A mobile robot's laser scanner looks out through a slot above its bumper. This part closes the view down into the machine, and moves with the bumper.

- Datum: the bumper's inside face at the centre line; distances run backward.
- That face curves at 446.7 mm radius, then 156.7 at the corners, and ends about 95 back.
- The bumper moves 5 mm back when hit. A knock on one corner also swings it, by up to 1.6 degrees.
- Scanner head: axis at 74.7, about 70 mm across at this level and 80 higher up. Its wider body ends 4 mm below the part.
- Fixed trim begins 160 mm off the centre line, 105 back. Chassis edges stand at 158. Below the part they reach forward to 90 back, 127 to 130 off the centre line, and end 1.6 mm under it.
- The beam passes 23 mm above and must get no reflection.
- It carries no load.
- 50 a year.

Nothing rests on this part, so a flat sheet will do. I cut it from 3 mm black ABS, which glues well and doesn't shine back at the scanner.

Its front edge follows the bumper's inside face and is glued there. The sheet is 440 mm wide where the bumper ends, 95 mm back. Behind that it narrows to 312 mm, which keeps it 4 mm inside the trim on each side. It ends at 145, so a 5 mm knock still leaves 8 mm to the chassis, and a knock on one corner 7. That one takes the wide part's outer corner 8.6 mm back, of the 10 there are before the trim. The chassis edges underneath clear the sheet by only 1.6 mm, so it must be glued in level.

The scanner sits in a notch 86 mm wide and open to the rear, so the bumper comes off forward without lifting the scanner out. The sides clear the 80 mm head by 3 mm. At this level the notch's round end lies 15 mm ahead of the head, and 10 when the bumper is pushed in.

The model, in FreeCAD:

```python
"""Slot floor. The black floor of the scan slot, glued under the bumper's lip.

y runs backward, and z up from the underside; the brief's datum lies at y = -342.7.
SCANNER_Y and SCAN_NOTCH's y count from a point 7 mm behind this origin.
"""

import math
import FreeCAD as App
import Part
from FreeCAD import Vector

BASE_LONG = 699
BASE_WIDE = 500
BUMPER_PROUD = 7
DISC_PROUD = 8
SKIN_X, SKIN_Y = BASE_WIDE / 2 - DISC_PROUD, (BASE_LONG - BUMPER_PROUD) / 2
SKIN_END_R = 450
SKIN_CORNER_R = 160
SKIN_CROWN_R = 1100
BUMPER_LIP_R = 12
SKIN_T = 3
SKIN_GAP = 2
SCAN_Z, SLOT_H = 200, 30
SEAM_Y = 246
LINER_X = 160
SCAN_NOTCH = (-192, 172, 222)
SCANNER_Y = -275
SCANNER_HEAD_D = 80


def skin_x(z, wall=0):
    """Half the width of the crowned side at that height."""
    return SKIN_X - SKIN_CROWN_R + math.sqrt((SKIN_CROWN_R - wall) ** 2 - (z - SCAN_Z) ** 2)


def left(p):
    """The same point on the other side of the middle."""
    return Vector(-p.x, p.y, p.z)


SLOT_LOW = SCAN_Z - SLOT_H / 2
SLOT_FLOOR_Z = SLOT_LOW - 0.7 * BUMPER_LIP_R - SKIN_T

inset = SKIN_X - skin_x(SLOT_FLOOR_Z, SKIN_T)
end_r = SKIN_END_R - inset
corner_r = SKIN_CORNER_R - inset

# The corner's arc touches both the end's arc and the straight side
end_centre = Vector(0, SKIN_END_R - SKIN_Y, 0)
corner_x = SKIN_X - SKIN_CORNER_R
reach = SKIN_END_R - SKIN_CORNER_R
corner_centre = Vector(corner_x, end_centre.y - math.sqrt(reach ** 2 - corner_x ** 2), 0)

front = Vector(0, end_centre.y - end_r, 0)
touch = end_centre + (corner_centre - end_centre) * (end_r / reach)
seam_y = -SEAM_Y - SKIN_GAP
drop = seam_y - corner_centre.y
seam = Vector(corner_x + math.sqrt(corner_r ** 2 - drop ** 2), seam_y, 0)
start = math.atan2(touch.y - corner_centre.y, touch.x - corner_centre.x)
stop = math.atan2(seam.y - corner_centre.y, seam.x - corner_centre.x)
middle = (start + stop) / 2
corner = corner_centre + Vector(math.cos(middle), math.sin(middle), 0) * corner_r

# From the seam around the tongue and into the scanner's slot
slot_r = (SCANNER_HEAD_D + 6) / 2
back_y = SCAN_NOTCH[0] - 6
rim = [
    seam,
    Vector(LINER_X - 4, seam_y, 0),
    Vector(LINER_X - 4, back_y, 0),
    Vector(slot_r, back_y, 0),
    Vector(slot_r, SCANNER_Y, 0),
]

edges = [Part.Arc(left(touch), front, touch).toShape(), Part.Arc(touch, corner, seam).toShape()]
edges += Part.makePolygon(rim).Edges
edges.append(Part.Arc(rim[-1], Vector(0, SCANNER_Y - slot_r, 0), left(rim[-1])).toShape())
edges += Part.makePolygon([left(p) for p in rim[::-1]]).Edges
edges.append(Part.Arc(left(seam), left(corner), left(touch)).toShape())

floor = Part.Face(Part.Wire(edges)).extrude(Vector(0, 0, SKIN_T))

result = floor
Part.show(result)
```
